- Front half of the housing of a robot's camera head. It comes off to reach a circuit board and a motor.
- Datum: rim of the rear half, centre of its outline.
- Rear half: 220 wide × 137 high, corner radius 4; walls 5 mm, floor 6 mm, inner corners 13 mm radius. Four M4 threads, 10 deep, at (±104.5, ±63).
- Rubber gasket in the rim's outline: 2 mm, squeezed to 1.5.
- The motor stands 19.2 mm out past the rim. So does its mounting plate, 58 mm wide, which lies on the rear half's floor.
- Air pressure inside: 150 mbar at most.
- Outdoors, visible, knocked now and then.
- Yearly number: 60.

The motor sets the depth. The cover's inside reaches 22 mm from the rear half's rim, which leaves 2.8 mm in front of the motor, and a 4 mm front wall brings the outside to 26 mm.

Walls and corners repeat the rear half's, so the gasket has equal lands there on both sides. Only the floor is thinner, 5.5 mm against the rear half's 6, because the motor's mounting plate reaches out over it: at 6 mm there would be no gap between them, and the cover could catch on the plate. 5.5 mm leaves 0.5 mm under the plate, twice the 0.25 mm that the screw holes let the cover shift, and 5.5 mm of land for the gasket. The 13 mm inner corners leave solid metal for the screws, with no separate bosses. M4 heads are sunk 4.5 mm into the front.

At 150 mbar the air pushes with 0.015 × 220 × 137 = 452 N, or 113 N a screw. Four screws hold that easily, but 209 mm apart they let the long edges bow a little; the gasket, squeezed by 0.5 mm, has to follow.

A folded sheet cover would need welded corners and would offer the gasket only a thin edge. At 60 a year it is milled from a block of 6061, hollow and outline first, then the front, and anodised.

CAD program (build123d, mm):

```python
"""Head cover. The rear half's rim lies at y = -40, the centre of its outline at x = 0, z = 1050.5; the cover's front looks toward -y, and z is up."""

import math
from types import SimpleNamespace as Sizes
from build123d import *

CLEARANCE = {2.5: 2.9, 3: 3.4, 4: 4.5, 5: 5.5, 6: 6.6, 8: 9}
COUNTERBORE = {3: 6.5, 4: 8, 5: 10, 6: 11, 8: 15}
X = Vector(1, 0, 0)
Y = Vector(0, 1, 0)


def frame(origin, z_dir, x_dir=None):
    return Location(Plane(origin, x_dir=x_dir, z_dir=z_dir))


def corners(x, y, centre=(0, 0)):
    return [(centre[0] + i * x, centre[1] + j * y) for j in (-1, 1) for i in (-1, 1)]


def outline(points):
    """A face through (point, chamfer, radius) corners."""
    ends, edges = [], []
    for k, (point, bevel, radius) in enumerate(points):
        back, on = (points[k - 1][0] - point).normalized(), (points[(k + 1) % len(points)][0] - point).normalized()
        half = math.radians(back.get_angle(on)) / 2
        cut = bevel or radius / math.tan(half)
        ends.append((point + back * cut, point + on * cut))
        if radius:
            edges.append(Edge.make_three_point_arc(ends[-1][0], point + (back + on).normalized() * (radius / math.sin(half) - radius), ends[-1][1]))
        elif bevel:
            edges.append(Edge.make_line(*ends[-1]))
    edges += [Edge.make_line(a[1], b[0]) for a, b in zip(ends, ends[1:] + ends[:1]) if (a[1] - b[0]).length > 1e-6]
    return Face(Wire(edges))


def half_section(*points):
    """Half section of a round piece: each corner is (diameter, z), then its chamfer, then its radius."""
    return outline([(Vector(p[0] / 2, 0, p[1]), *(*p[2:], 0, 0)[:2]) for p in points])


def hole(kind, size, depth, places, section, **drilling):
    """Cuts the section at each place; the other words say how it is drilled."""
    cutter = Solid.revolve(half_section(*[(0, 0)][:section[0][0] > 0], *section), 360, Axis.Z)
    add([place * cutter for place in places], mode=Mode.SUBTRACT)


def counterbored(size, depth, sink, places):
    d, wide = CLEARANCE[size], COUNTERBORE[size]
    hole("counterbore", d, depth, places, [(wide, 0), (wide, -sink), (d, -sink), (d, -depth), (0, -depth)], through=True, wide=wide, sink=sink)


COVER_FLOOR = 5.5  # the rear half's is 6, and the motor's mounting plate lies at that height: 0.5 stays free under it
BOX = Sizes(half=110, floor=982, roof=1119, front=-66, seam=-40, back=39, wall=5, corner=4, inner=13)
BOX_SQUEEZED = 1.5


def facing(points, y, way):
    """Mouths of holes in a face that is square to y, from (x, z)."""
    return [frame((x, y, z), Y * way, X) for x, z in points]


def slab(x0, x1, z0, z1, y0, y1, radius=0, mode=Mode.ADD):
    """A rectangle with round corners, extruded along y."""
    with BuildSketch(Plane.XZ.offset(-y0)) as sketch:
        with Locations(((x0 + x1) / 2, (z0 + z1) / 2)):
            RectangleRounded(x1 - x0, z1 - z0, radius) if radius else Rectangle(x1 - x0, z1 - z0)
    extrude(sketch.sketch, y1 - y0, dir=Y, mode=mode)


BOX_SCREWS = corners(BOX.half - 5.5, (BOX.roof - BOX.floor) / 2 - 5.5, (0, (BOX.roof + BOX.floor) / 2))


def box_shell(y0, y1, room0, room1):
    slab(-BOX.half, BOX.half, BOX.floor, BOX.roof, y0, y1, BOX.corner)
    slab(BOX.wall - BOX.half, BOX.half - BOX.wall, BOX.floor + COVER_FLOOR, BOX.roof - BOX.wall, room0, room1, BOX.inner, Mode.SUBTRACT)


with BuildPart() as cover:
    box_shell(BOX.front, BOX.seam - BOX_SQUEEZED, BOX.front + 4, BOX.seam)
    counterbored(4, BOX.seam - BOX_SQUEEZED - BOX.front, 4.5, facing(BOX_SCREWS, BOX.front, -1))

result = cover.part
```
